Design the holder for a 5 x 13 x 4 mm ball bearing, with 0.02 to 0.028 mm of radial play, at the foot of a rotor that turns at 90,000 rpm. It must let the bearing move sideways, at under 200 N/mm without the damper, yet lead its heat to the body.

Zero is a downward-facing shoulder in the body, between bores of 30 mm below and 26 above. The bearing's top face belongs at zero, and the rotor pulls it up with up to 19 N. A nut with a 20 mm bore clamps the holder's rim from 6 below, touching only outside 26 mm. The 26 mm bore ends at 0.2 above the shoulder; from there a 22 mm bore runs up to 3.3, for a 19.5 x 1.5 damping O-ring. Sideways travel must end at 0.15 mm.

Oil flung into the bearing drains down. At service the holder is drawn out from below with its bearing. 4,000 a year, at up to 82 °C.

Soft sideways, yet a good path for heat: three aluminium spring arms do both. Each is 0.5 mm thick, 6 mm deep and about 22 mm long, curved between hub and rim. The estimate is 160 N/mm, still to be tested. Stiffness goes with the cube of thickness, so 0.8 mm arms would be about four times as stiff. That is why the slots are wire-cut, right through, after turning. 7075-T6 gives the arms their strength.

The bearing is pressed into a 12.975 mm seat, tight enough to grip when the aluminium warms, under a 1 mm lip that takes the upward pull.

Above, a 21.7 mm collar carries the O-ring in a groove, squeezed about 17%. The collar meets the body after 0.15 mm, which protects the arms.

Three 1.2 mm holes drain the oil. A nose reaches 2.5 mm into the nut's bore with 0.4 mm all round, and its M14 x 0.75 thread takes an extractor.

The model, in build123d:

```python
"""Bearing support. Z points up from the underside of the rim; the brief's zero is at z = 6."""

from math import cos, radians, sin
from build123d import *

EDGE = 0.3
BACKUP_GAP = 0.15
BEARING = (5, 13, 4)
BEARING_PRESS = 0.025
SUPPORT_D = 30
SUPPORT_H = 6
SUPPORT_LIP = 1
FLEX_R = 12.2
FLEX_T = 0.5
FLEX_SLOT = 0.5
FLEX_ARC = 112.5
DAMPER_D = 22
DAMPER_ROOT = 19.5
DAMPER_W = 2
COLLAR_H = 3
DRAIN_D = 1.2
DRAIN_R = 8.2
PULLER_D, PULLER_PITCH, PULLER_TAP, PULLER_NOSE = 14, 0.75, 3.3, 2.5
RETAINER_ID = 20
UP = (Align.CENTER, Align.CENTER, Align.MIN)
CUT = Mode.SUBTRACT


def polar(r, angle):
    return r * cos(radians(angle)), r * sin(radians(angle))


def turned(*profiles):
    """A solid of revolution about Z through (radius, z) points."""
    with BuildPart() as p:
        with BuildSketch(Plane.XZ):
            Polygon(*[q for profile in profiles for q in profile], align=None)
        revolve(axis=Axis.Z)
    return p.part.solid()


def tube(bore, d, h):
    return turned([(bore / 2, 0), (d / 2, 0), (d / 2, h), (bore / 2, h)])


COLLAR_R, SUPPORT_R, DAMPER_Z, LIP_ID = DAMPER_D / 2 - BACKUP_GAP, SUPPORT_D / 2 - 0.02, SUPPORT_H + COLLAR_H / 2, BEARING[1] - 2
SUPPORT_COLLAR = [(COLLAR_R, SUPPORT_H + COLLAR_H), (COLLAR_R, SUPPORT_H), (SUPPORT_R - EDGE, SUPPORT_H), (SUPPORT_R, SUPPORT_H - EDGE)]
SUPPORT_NOSE = [(SUPPORT_R, 0), (RETAINER_ID / 2 - 0.4, 0), (RETAINER_ID / 2 - 0.4, -PULLER_NOSE)]
SUPPORT_WELL = [(DAMPER_ROOT / 2 - 0.7, SUPPORT_H + COLLAR_H), (DAMPER_ROOT / 2 - 0.7, SUPPORT_H + SUPPORT_LIP), (LIP_ID / 2, SUPPORT_H + SUPPORT_LIP)]
SUPPORT_SEAT = [(LIP_ID / 2, SUPPORT_H), ((BEARING[1] - BEARING_PRESS) / 2, SUPPORT_H), ((BEARING[1] - BEARING_PRESS) / 2, SUPPORT_H - BEARING[2]),
                ((PULLER_D - PULLER_PITCH) / 2, SUPPORT_H - BEARING[2]), ((PULLER_D - PULLER_PITCH) / 2, -PULLER_NOSE)]
DRAINS = [polar(DRAIN_R, 120 * k) for k in range(3)]


def flex_slots():
    """Each slot runs outside one spring arm and then inside the next."""
    step = (FLEX_T + FLEX_SLOT) / 2
    with BuildSketch() as slot:
        for side in (-1, 1):
            SlotArc(Edge.make_circle(FLEX_R - side * step, start_angle=min(0, side * FLEX_ARC), end_angle=max(0, side * FLEX_ARC)), FLEX_SLOT)
        with Locations((FLEX_R, 0)):
            Rectangle(2 * step, FLEX_SLOT)
    with BuildSketch() as s:
        with PolarLocations(0, 3):
            add(slot.sketch)
    return s.sketch


with BuildPart() as p:
    add(turned(SUPPORT_COLLAR, SUPPORT_NOSE, (SUPPORT_WELL + SUPPORT_SEAT)[::-1]))
    with Locations((0, 0, DAMPER_Z - DAMPER_W / 2)):
        add(tube(DAMPER_ROOT, DAMPER_D, DAMPER_W), mode=CUT)
    with Locations((0, 0, -PULLER_NOSE)):  # thread for the extractor
        Cylinder(PULLER_D / 2, PULLER_TAP, align=UP, mode=CUT)
    with Locations(*DRAINS):
        Hole(DRAIN_D / 2)
    extrude(flex_slots(), SUPPORT_H, mode=CUT)

result = p.part
```
